All supplies of a welding robot enter through one removable panel at the back of its base. Datum: panel centre, x to the left and y down, seen from outside.
- It closes a 396×124 window on a gasket, with M6 screws at x=±70,±208 and y=±73. Room: 450×172.
- Two sockets: openings 35×112 and 35×86, each with four M4, 32 apart in x and 130 or 103 in y; flanges 43 wide.
- Four M32 glands with 36 mm nuts, an M32 battery holder, a 22 mm key switch, an M8 grease nipple.
- A 150×80 board behind, on six press-in spacers (Ø4.2 holes) at (0,±34) and (±68,±34) from its centre. Its six buttons, 22 apart and 21 off centre, need Ø8 holes, and its lamp a Ø3 hole between them. A guard over them takes two M4, 148 apart.
- The large socket carries the motors' 400 V. An earth strap from the base ends under the head of the M6 screw at (208, 73).
- IP65, plugs pulled by hand.
- 200 yearly.

Nearly everything here is a hole in a flat sheet, so I cut it by laser from 4 mm mild steel, then drill and tap the small holes and paint it. Painted all over, the panel would have no sure earth, since gasket and paint insulate it from the base. So before painting I mask a ring of 14 mm round the screw hole at (208, 73) on the outside, and the earth strap's lug lies there on bare steel. A film of contact grease, put on as the strap is fitted, keeps the ring from rusting. Four millimetres give M4 threads 5.7 turns, enough for the sockets and the guard without loose nuts. The M8 nipple gets 3.2 turns and carries little load.

The outline is 440 × 168 mm with 20 mm corners, which covers the gasket round the window. From one end I place the large socket at x = −170 and the small one at −118, which leaves 9 mm between their flanges. The glands follow in a rectangle at x = −70 and −22, 60 mm apart in height. Key switch and battery come next, at x = 22 and 24. The board's centre is at x = 122, so its edge ends 1 mm inside the window.

The part in CadQuery (millimetres):

```python
"""Connector panel. x and y are the brief's; z points outward from the base's face, and the sheet begins at 1.6, on the squeezed gasket."""

import cadquery as cq

CLEARANCE = {3: 3.4, 4: 4.5, 5: 5.5, 6: 6.6, 8: 9, 10: 11, 12: 13.5, 16: 17.5}


def grid_of(us, vs):
    return [(u, v) for u in us for v in vs]


GLAND_THREAD, KEY_THREAD = 32, 22
PANEL_W, PANEL_H, PANEL_T = 440, 168, 4
GASKET_T = 1.6
# On the outside a ring of 14 round the hole at (208, 73) is masked from the paint, for the earth strap's lug
PANEL_SCREWS = grid_of((-208, -70, 70, 208), (-73, 73))


class Housing:
    """A bulkhead housing: its place on the panel, the length of its cut-out, and the distance of its holes."""

    def __init__(self, spot, length, holes):
        self.spot = spot
        self.length = length
        self.holes = holes

    def hole_spots(self, u=0, v=0):
        return grid_of((u - 16, u + 16), (v - self.holes / 2, v + self.holes / 2))


POWER_SOCKET, SIGNAL_SOCKET = Housing((-170, 0), 112, 130), Housing((-118, 0), 86, 103)      # sizes 24B and 16B, so that neither plug fits the other
SOCKET_W = 35
SOCKET_SCREWS = [spot for s in (POWER_SOCKET, SIGNAL_SOCKET) for spot in s.hole_spots(*s.spot)]
GLAND_SPOTS = grid_of((-70, -22), (30, -30))
BATTERY_SPOT, BATTERY_D = (24, -30), 32
KEY_SPOT, NIPPLE_SPOT = (22, 30), (122, -51)
BOARD_SPOT = (122, 0)
BOARD_HOLES = grid_of((-68, 0, 68), (-34, 34))
BUTTONS = [(-55 + 22 * k, 21) for k in range(6)]
BUTTON_HOLE = 8
LAMP_SPOT, LIGHT_PIPE_D = (0, 22), 3
SPACER_D = 4.2
GUARD_SCREWS = grid_of((-74, 74), (BUTTONS[0][1],))


def on_board(spots):
    """Spots of the board, seen from the panel."""
    return [(BOARD_SPOT[0] + u, BOARD_SPOT[1] + v) for u, v in spots]


panel = (
    cq.Workplane("XY", origin=(0, 0, GASKET_T))
    .rect(PANEL_W, PANEL_H)
    .extrude(PANEL_T)
    .edges("|Z")
    .fillet(20)
)

for socket in (POWER_SOCKET, SIGNAL_SOCKET):
    cutout = (
        cq.Workplane("XY", origin=(*socket.spot, GASKET_T - 1))
        .rect(SOCKET_W, socket.length)
        .extrude(PANEL_T + 2)
        .edges("|Z")
        .fillet(3)
    )
    panel = panel.cut(cutout)

panel = (
    panel.faces(">Z")
    .workplane(origin=(0, 0, 0))
    .pushPoints(PANEL_SCREWS).hole(CLEARANCE[6])
    .pushPoints([KEY_SPOT]).hole(KEY_THREAD + 0.4)
    .pushPoints(GLAND_SPOTS).hole(GLAND_THREAD + 0.6)
    .pushPoints([BATTERY_SPOT]).hole(BATTERY_D + 0.6)
    .pushPoints(on_board(BUTTONS)).hole(BUTTON_HOLE)
    # Tapped holes, at the size of their thread
    .pushPoints(SOCKET_SCREWS + on_board(GUARD_SCREWS)).hole(4)
    .pushPoints([NIPPLE_SPOT]).hole(8)
    .pushPoints(on_board(BOARD_HOLES)).hole(SPACER_D)
    .pushPoints(on_board([LAMP_SPOT])).hole(LIGHT_PIPE_D)
)

result = panel
```
